A servo motor's body holds the wound stator, joins two end brackets and carries the power socket. Sizes in mm: z rearward from the machine's face, y up.

- Brackets meet it at z 7 and z 140, with spigots 79.98 across and 3 long. Each has four screw bosses, 8 × 7, at quarter turns from (23, 38) in front and (38, 23) behind; M4 tie bolts enter the front ones, the M4 screws of a rear cap the others.
- Stator: 80.1 across, z 25 to 105; its tongue, toward +x, is 3.9 wide and reaches 41.2 from the axis. Its end turns reach 38.2 from the axis and stand out 15.6 at each end.
- M6 screws with 10 mm heads, at 45° on a 100 circle, go in from behind.
- Power socket: flange 28.4 × 18 centred at y 55.8, gasket seat at z 132.5, two M3 19 apart. Its cable plug: two M4 38 apart, y 55.5, z 140. One M4 for earth.
- The winding's plug, 7.6 × 9 × 8.5, must reach the socket.
- Room: 90 square, up to y 75.
- 6 N·m; IP65; 12,000 a year.

Socket, stator and seal all meet in this piece, so I make it one aluminium die casting with the power box cast on. A separate box would add a joint to seal.

The bore is finished to 80, which gives 0.1 of shrink on the stator. At 160 °C it opens by 80 × 21e-6 × 140 = 0.24, enough to slide the stack in. A 1.5 thick shoulder stops it at z 25, and a keyway 4 wide takes the tongue.

The wall is 5 at the flats. Eight flutes in the bore pass the tie bolts and bosses and leave about 2.3 of wall outside them. The corners are notched with R5.5 roots, which clear the M6 heads by 0.3.

The top, the bottom and each notch's shelf fall away by 0.6° from the middle, so that two side cores can draw. The box has its own core, with ribs for the socket and earth screws. A window 13 long is milled through its floor for the winding's plug.

The part in CadQuery (millimetres):

```python
"""Housing."""

from math import atan2, cos, degrees, hypot, radians, sin, tan
import cadquery as cq

FRAME = 90
HALF = FRAME / 2
LOBE, NOTCH_R, LOBE_R = 30, 5.5, 3  # the corner notches clear the heads of M6 mounting screws
STOCK = 0.5  # left on cast faces that are machined
EDGE = 0.5  # lead-in chamfers
CAST_R = 0.6  # inside corners of the die castings
BOLT_AT = (38, 23)  # each of the eight lobes holds a screw: tie bolts and cap screws take turns
BORE = 80
TAP_DRILL = {2: 1.6, 2.5: 2.05, 3: 2.5, 4: 3.3}
FLANGE_T = 7
BODY_END = 140
CROWN = 0.6  # draft of the faces that the side cores leave, from the middle outward
CORE_DRAFT = 0.6
ROOM_DRAFT = 1.8
FLUTE_R, FLUTE_FLANK = 4.5, 22
SHOULDER_D, SHOULDER_W = 78.4, 1.5  # the stator's stop
KEYWAY_W = 4
BORE_KEYWAY_R = 41.5
BOX_FRONT, BOX_HALF, BOX_TOP, BOX_R, BOX_FOOT_R = 99, 17.2, 67.5, 2.2, 1.5
EAR_R, EAR_Y, EAR_TIP, EAR_FULL, EAR_SUNK, EAR_BLEND = 6.3, 55.5, 111.5, 127, 0.5, 1  # the pointed bosses take the power plug's screws
PLUG_SCREW_X, PLUG_THREAD, PLUG_DRILL = 19, 8, 12
MOUTH, MOUTH_R, MOUTH_Y, MOUTH_SEAT = (29, 18.6), 2.5, 55.8, 132.5
ROOM, ROOM_END = (26.4, 16), 102.5
SOCKET_SCREW_X, SOCKET_RIB_W, SOCKET_THREAD, SOCKET_DRILL = 9.5, 6.4, 6.5, 8
EARTH_Y = 57.8
EARTH_Z = 111
EARTH_RIB_W = 6.8
WINDOW_D, WINDOW_Y, WINDOW_Z = 25, 38.2, (113, 126)  # the stator's plug passes up through the box's floor
LEAD_WAY = (26, 42.8, 95)  # width, roof and front end of the room under the box, where the leads reach the end turns
STACK_Z = 25


def slope(angle):
    return tan(radians(angle))


def polar(r, angle):
    return r * cos(radians(angle)), r * sin(radians(angle))


def quarters(x, y):
    """A point and its three copies, a quarter turn apart."""
    return [(x, y), (-y, x), (-x, -y), (y, -x)]


CAP_SCREWS = quarters(*BOLT_AT)
TIE_BOLTS = quarters(*BOLT_AT[::-1])
PLUG_SCREWS = [(side * PLUG_SCREW_X, EAR_Y) for side in (1, -1)]
SOCKET_SCREWS = [(side * SOCKET_SCREW_X, MOUTH_Y) for side in (1, -1)]


def outline(points):
    """A polygon; a third number rounds that corner."""
    sketch = cq.Sketch().polygon([p[:2] for p in [*points, points[0]]])
    for x, y, radius in (p for p in points if len(p) == 3):
        sketch = sketch.reset().vertices(cq.selectors.NearestToPointSelector((x, y, 0))).fillet(radius)
    return sketch.reset()


def turned(points):
    """Half a section through the axis, as (radius, z), turned about z."""
    return cq.Workplane("XZ").polyline(points).close().revolve(360, (0, 0, 0), (0, 1, 0))


def mirrored(points):
    return [*points, *[(p[0], -p[1], *p[2:]) for p in reversed(points)]]


def panel(size, radius):
    return cq.Sketch().rect(*size).vertices().fillet(radius).reset()


def slab(bottom, top):
    """All that lies between two levels."""
    return cq.Workplane("XY", origin=(0, 0, bottom)).rect(4 * FRAME, 4 * FRAME).extrude(top - bottom)


def tapped_hole(size, thread, drill):
    """A blind hole under z = 0: the thread, the tap drill's further depth and its point."""
    core = TAP_DRILL[size] / 2
    return turned([(0, 0), (size / 2, 0), (size / 2, -thread), (core, -thread), (core, -drill), (0, -drill - core / slope(70))])


def housing_outside():
    front, back = FLANGE_T - STOCK, BODY_END + STOCK

    # The square with notched corners; its top, bottom and shelves fall away from the middle by the draft.
    quarter = [
        (LOBE, HALF - LOBE * slope(CROWN), LOBE_R),
        (LOBE, LOBE, NOTCH_R),
        (HALF, LOBE - (HALF - LOBE) * slope(CROWN), LOBE_R),
    ]
    half_body = outline([(0, HALF), *mirrored(quarter), (0, -HALF)])
    part = cq.Workplane("XY", origin=(0, 0, front)).placeSketch(half_body).extrude(back - front)

    side = [(HALF - 2, BOX_FRONT), (BOX_TOP, BOX_FRONT, BOX_R + 0.6), (BOX_TOP, back + 5), (HALF - 2, back + 5)]
    box = (
        cq.Workplane("YZ")
        .placeSketch(outline(side))
        .extrude(BOX_HALF, taper=CROWN)
        .faces(">X")
        .edges()
        .filter(lambda e: e.Center().y > HALF and e.Center().z < back)
        .fillet(BOX_R)
        .intersect(slab(0, back))
    )

    def at_foot(e):
        near = all(abs(v.Y - HALF) < 0.3 and v.X < BOX_HALF + 0.1 and v.Z > BOX_FRONT - 0.1 for v in e.Vertices())
        return near and e.Center().x > 0.1 and e.Center().z < back - 0.1

    part = part.union(box).edges().filter(at_foot).fillet(BOX_FOOT_R)

    ear = (
        cq.Workplane("XZ")
        .placeSketch(outline([(0, EAR_TIP), (0.3, EAR_TIP), (EAR_R, EAR_FULL, 12), (EAR_R, back), (0, back)]))
        .revolve(360, (0, 0, 0), (0, 1, 0))
        .rotate((0, 0, 0), (0, 0, 1), 180)
        .translate((BOX_HALF - EAR_SUNK, EAR_Y, 0))
    )

    def around_ear(e):
        c = e.Center()
        return abs(c.x - BOX_HALF) < 0.01 and abs(c.y - EAR_Y) < EAR_R + 0.1 and EAR_TIP < c.z < back - 0.1

    part = part.union(ear).edges().filter(around_ear).fillet(EAR_BLEND)
    return part.mirror("YZ", union=True)


def flute(z, inset):
    """A groove in the bore, along +x: eight of them keep the lobes' walls even and let the tie bolts and bosses in."""
    centre, r, foot = hypot(*BOLT_AT), FLUTE_R - inset, BORE / 2 - 3
    u, v = polar(r, 90 - FLUTE_FLANK)
    mouth = v + (centre + u - foot) * slope(FLUTE_FLANK)
    return (
        cq.Workplane("XY", origin=(0, 0, z))
        .moveTo(centre + u, v)
        .lineTo(foot - 1, mouth + slope(FLUTE_FLANK))
        .lineTo(foot - 1, -mouth - slope(FLUTE_FLANK))
        .lineTo(centre + u, -v)
        .threePointArc((centre + r, 0), (centre + u, v))
        .close()
        .val()
    )


def bore_core(mouth, end, radius, draft):
    inset = abs(end - mouth) * slope(draft)
    core = turned([(0, mouth), (radius, mouth), (radius - inset, end), (0, end)])
    groove = cq.Workplane(obj=cq.Solid.makeLoft([flute(mouth, 0), flute(end, inset)], True))
    for x, y in CAP_SCREWS + TIE_BOLTS:
        core = core.union(groove.rotate((0, 0, 0), (0, 0, 1), degrees(atan2(y, x))))
    return core


def housing_front_core():
    return bore_core(FLANGE_T - STOCK, STACK_Z - STOCK, SHOULDER_D / 2 + 0.4, 2)


def housing_rear_core():
    back = BODY_END + STOCK
    lead_way = (
        cq.Workplane("XY", origin=(0, LEAD_WAY[1] - 6, back))
        .placeSketch(panel((LEAD_WAY[0], 12), 2.5))
        .extrude(LEAD_WAY[2] - back, taper=1)
    )
    return bore_core(back, STACK_Z - STOCK, BORE / 2 - 0.25, CORE_DRAFT).union(lead_way)


def box_room():
    """The room in the power box, with ribs that take the socket's screws."""
    rib_x = SOCKET_SCREW_X + SOCKET_RIB_W / 2
    sketch = panel(ROOM, 2).push([(rib_x, 0), (-rib_x, 0)]).slot(SOCKET_RIB_W, SOCKET_RIB_W, mode="s").reset()
    for side in (1, -1):
        corners = cq.selectors.BoxSelector((side * (SOCKET_SCREW_X + 1), -4, -1), (side * ROOM[0], 4, 1))
        sketch = sketch.vertices(corners).fillet(1.7).reset()
    return sketch


def box_core():
    room = (
        cq.Workplane("XY", origin=(0, MOUTH_Y, MOUTH_SEAT))
        .placeSketch(box_room())
        .extrude(ROOM_END - MOUTH_SEAT, taper=ROOM_DRAFT)
    )
    # the earth screw's rib widens with the draft from the seat down
    rib_w = EARTH_RIB_W + 2 * (MOUTH_SEAT - EARTH_Z) * slope(ROOM_DRAFT)
    earth_rib = (
        cq.Workplane("XY", origin=(0, EARTH_Y + EARTH_RIB_W / 2, EARTH_Z))
        .slot2D(EARTH_RIB_W + rib_w, rib_w, 90)
        .extrude(ROOM_END - 1 - EARTH_Z, taper=-ROOM_DRAFT)
    )
    mouth = (
        cq.Workplane("XY", origin=(0, MOUTH_Y, MOUTH_SEAT))
        .placeSketch(panel(MOUTH, MOUTH_R))
        .extrude(BODY_END + STOCK - MOUTH_SEAT, taper=-3)
    )
    return room.cut(earth_rib).faces("<Z").edges().fillet(CAST_R).union(mouth)


def bored(face, end):
    """The housing's bore from one of its faces inward, with its lead-in."""
    way = 1 if end > face else -1
    return [(BORE / 2 + EDGE, face), (BORE / 2, face + way * EDGE), (BORE / 2, end)]


HOUSING_FRONT_BORED = bored(FLANGE_T, STACK_Z - SHOULDER_W)  # clears the end turns by 1.7
HOUSING_REAR_BORED = bored(BODY_END, STACK_Z)

part = housing_outside()
for core in (housing_front_core(), housing_rear_core(), box_core()):
    part = part.cut(core)
part = part.intersect(slab(FLANGE_T, BODY_END))
for bore in (HOUSING_FRONT_BORED, HOUSING_REAR_BORED):
    part = part.cut(turned([(0, bore[0][1]), *bore, (0, bore[-1][1])]))
for x, y in PLUG_SCREWS:
    part = part.cut(tapped_hole(4, PLUG_THREAD, PLUG_DRILL).translate((x, y, BODY_END)))
for x, y in SOCKET_SCREWS:
    part = part.cut(tapped_hole(3, SOCKET_THREAD, SOCKET_DRILL).translate((x, y, MOUTH_SEAT)))
part = part.cut(tapped_hole(4, SOCKET_THREAD, SOCKET_DRILL).translate((0, EARTH_Y, EARTH_Z)))

window = (
    cq.Workplane("XY", origin=(0, WINDOW_Y, WINDOW_Z[0]))
    .circle(WINDOW_D / 2)
    .extrude(WINDOW_Z[1] - WINDOW_Z[0])
)
keyway = cq.Workplane("XY").box(BORE_KEYWAY_R, KEYWAY_W, BODY_END, centered=(False, True, False))

result = part.cut(window).cut(keyway)
```
